A turbo pump draws from a vacuum chamber through a 98 mm port in the deck, and its rotor mustn't be heated by the glow of a heater above. Design a screen that costs the pump little flow. The origin is the port's centre in the deck's upper face. The heater's underside is a 136 mm disc at z = 123, centred at y = −28. Live heater rods cross at z = 62. Two 10 mm posts stand at x = ±66, y = 10. The deck offers two M4 threads at x = ±78, y = −36. Anything used must suit high vacuum and be easy to wash. Ten machines a year are built.

Bright aluminium reflects most of the heat and passes the rest to the deck through its feet. I use 2 mm 5052, which folds without cracking, and cut and fold screen and legs from one sheet.

The disc is 114 mm across, so it overlaps the port by 8 mm all round and stays 4.6 mm clear of the posts. It stands 25 mm up, well under the rods. The way in under its rim is π × 114 × 25 = 8,950 mm²; less 800 mm² for the legs, that is still more than the port's 7,540.

A 16 mm strip crosses the disc off centre, at y = −36, and folds down into two legs with outward feet that meet the M4 threads. A sliver of slanting view from the heater's far edge remains. The screen's temperature is to be tested.

CAD program (CadQuery, mm):

```python
"""Pump baffle. Bright sheet that keeps the heater's radiation off the turbo's rotor; the gap round it is as large as the port."""

import cadquery as cq

CLEAR = {3: 3.4, 4: 4.5, 5: 5.5, 6: 6.6, 8: 9}
SHEET = 2
BAFFLE_D, BAFFLE_GAP, BAFFLE_LEG, BAFFLE_STRIP, BAFFLE_SCREWS = 114, 25, 66, 16, ((-78, -36), (78, -36))  # about the pump's axis

half, (x, y) = SHEET / 2, BAFFLE_SCREWS[1]
end = x + BAFFLE_STRIP / 2
under = [(0, end), (0, BAFFLE_LEG - half), (BAFFLE_GAP, BAFFLE_LEG - half)]
over = [(BAFFLE_GAP + SHEET, BAFFLE_LEG + half), (SHEET, BAFFLE_LEG + half), (SHEET, end)]
outline = under + [(z, -across) for z, across in under[::-1] + over[::-1]] + over

strip = (
    cq.Workplane("ZX")
    .workplane(offset=y)
    .polyline(outline)
    .close()
    .extrude(BAFFLE_STRIP / 2, both=True)
    # insides of the bends, then their outsides
    .edges("|Y and (not (<X or >X or <Z or >Z))")
    .fillet(SHEET)
    .edges("(|Y and (<Z or >Z)) and (not (<X or >X))")
    .fillet(2 * SHEET)
)
disc = cq.Workplane("XY").workplane(offset=BAFFLE_GAP).circle(BAFFLE_D / 2).extrude(SHEET)
holes = cq.Workplane("XY").pushPoints(BAFFLE_SCREWS).circle(CLEAR[4] / 2).extrude(SHEET)

result = strip.union(disc).cut(holes)
```
